The ball nut of a small motor stage drives the table through this block, which travels in a channel 24 mm wide with its floor 17 below the screw. From the nut flange's seat on the screw's axis, +x towards the motor, the nut's body is 14 x 12 and must be free to settle on the screw's line before its M3 screws, which reach 6 mm into the block at y ±5.25, z ±9.1, are tightened; the table's underside has a track 22.1 wide and 1.5 deep with its floor at z 15.5, ending at x 0 in a shoulder with R2.5 corners, and M4 screws at x 16, y ±6.5 that reach 8 mm down. The 8 mm screw passes right through, a bumper whose face is at x 85 must be met after 47 mm of travel, and the motor pulls towards -x with up to 850 N. Twenty a year, in clean air.

Travel fixes the length: 85 - 47 = 38 mm, so the far end itself meets the bumper. At 22 wide the block slides in the track and has 1 mm to each side of the channel; its foot, 14 below the axis, clears the floor by 3.

The hard pull is towards -x, so I let the end face seat on the track's shoulder. Chamfers of 2.5 on the upright corners clear the shoulder's radii and leave 17 mm of contact. Over 1.2 mm of height, 850 N makes about 42 MPa. The two M4 screws keep the block from tipping, with 850 N x 15 / 16 = 800 N between them, and carry the lighter push back.

The nut's bore is 14.4, which gives 0.2 mm all round for it to find the screw's line. The same pull loads its four M3 screws with 213 N each. Behind the nut the bore narrows to 10 for the screw.

It is milled from 6061-T6, with the seat and the flange's face cut in one set-up to keep them square.

CAD program (build123d, mm):

```python
"""Nut housing."""

import math
from build123d import *

UP = (0, 0, 1)
LEFT = (-1, 0, 0)
RIGHT = (1, 0, 0)
ON_FACE = (Align.CENTER, Align.CENTER, Align.MIN)
UNDER_FACE = (Align.CENTER, Align.CENTER, Align.MAX)


def corners(a, b):
    """The four places at plus and minus a and b."""
    return [(-a, -b), (a, -b), (a, b), (-a, b)]


PITCH = {3: 0.5, 4: 0.7, 5: 0.8}
CORE = {3: 2.5, 4: 3.3, 5: 4.2}
RUN_OUT = 2  # pitches of drilled hole under a blind thread
POINT_ANGLE = 118
LEAD_IN = 0.3
RAIL_SEAT = 29
AXIS_H = 24  # of the screw above the stage's underside
RAIL_H = 8
TABLE_T = 8
TABLE_SEAT = 9
TRACK_DEEP = 1.5
TRACK_R = 2.5
NUT_CIRCLE = 21
NUT_HOLES = [(0, y, z) for y, z in corners(NUT_CIRCLE / 2 * math.sin(math.radians(30)), NUT_CIRCLE / 2 * math.cos(math.radians(30)))]
HOUSING_L, HOUSING_W, HOUSING_FOOT, HOUSING_BORE, HOUSING_BORE_DEEP = 38, 22, 14, 14.4, 13
HOUSING_CORNER = TRACK_R  # its chamfers clear the track's round corners, so that its face seats on the shoulder
HOUSING_TOP = RAIL_SEAT + RAIL_H - AXIS_H + TABLE_SEAT - TABLE_T + TRACK_DEEP
SCREW_WAY_D, FLANGE_TAP_DEEP, HOUSING_TAP_DEEP = 10, 7, 9.2
HOUSING_TAPS = [(16, y, HOUSING_TOP) for y in (-6.5, 6.5)]


def on(points, way):
    return [Plane(p, z_dir=way).location for p in points]


def drilled(points, way, d, deep):
    with Locations(*on(points, way)):
        Cylinder(d / 2, deep, align=UNDER_FACE, mode=Mode.SUBTRACT)


def point_length(d):
    return d / 2 / math.tan(math.radians(POINT_ANGLE / 2))


def blind_drilled(points, way, d, deep):
    drilled(points, way, d, deep)
    with Locations(*[place * Pos(Z=-deep) for place in on(points, way)]):
        Cone(0, d / 2, point_length(d), align=UNDER_FACE, mode=Mode.SUBTRACT)


def tapped(points, way, size, deep):
    drilled(points, way, size, deep)
    blind_drilled(points, way, CORE[size], deep + RUN_OUT * PITCH[size])


def seat(points, way, d, deep):
    """A bore with its lead-in."""
    drilled(points, way, d, deep)
    with Locations(*on(points, way)):
        Cone(d / 2, d / 2 + LEAD_IN, LEAD_IN, align=UNDER_FACE, mode=Mode.SUBTRACT)


def block(x0, x1, width, z0, z1, y=0, mode=Mode.ADD):
    with Locations(((x0 + x1) / 2, y, z0)):
        Box(x1 - x0, width, z1 - z0, align=ON_FACE, mode=mode)


def round_x(d, x0, x1, mode=Mode.ADD):
    """A cylinder on the x axis."""
    with Locations(*on([(x0, 0, 0)], RIGHT)):
        Cylinder(d / 2, x1 - x0, align=ON_FACE, mode=mode)


with BuildPart() as housing:
    block(0, HOUSING_L, HOUSING_W, -HOUSING_FOOT, HOUSING_TOP)
    chamfer(housing.edges().filter_by(Axis.Z), HOUSING_CORNER)
    chamfer(housing.edges().group_by(Axis.Z)[-1], LEAD_IN)
    round_x(SCREW_WAY_D, 0, HOUSING_L, Mode.SUBTRACT)
    seat([(0, 0, 0)], LEFT, HOUSING_BORE, HOUSING_BORE_DEEP)
    tapped(NUT_HOLES, LEFT, 3, FLANGE_TAP_DEEP)
    tapped(HOUSING_TAPS, UP, 4, HOUSING_TAP_DEEP)

result = housing.part
```
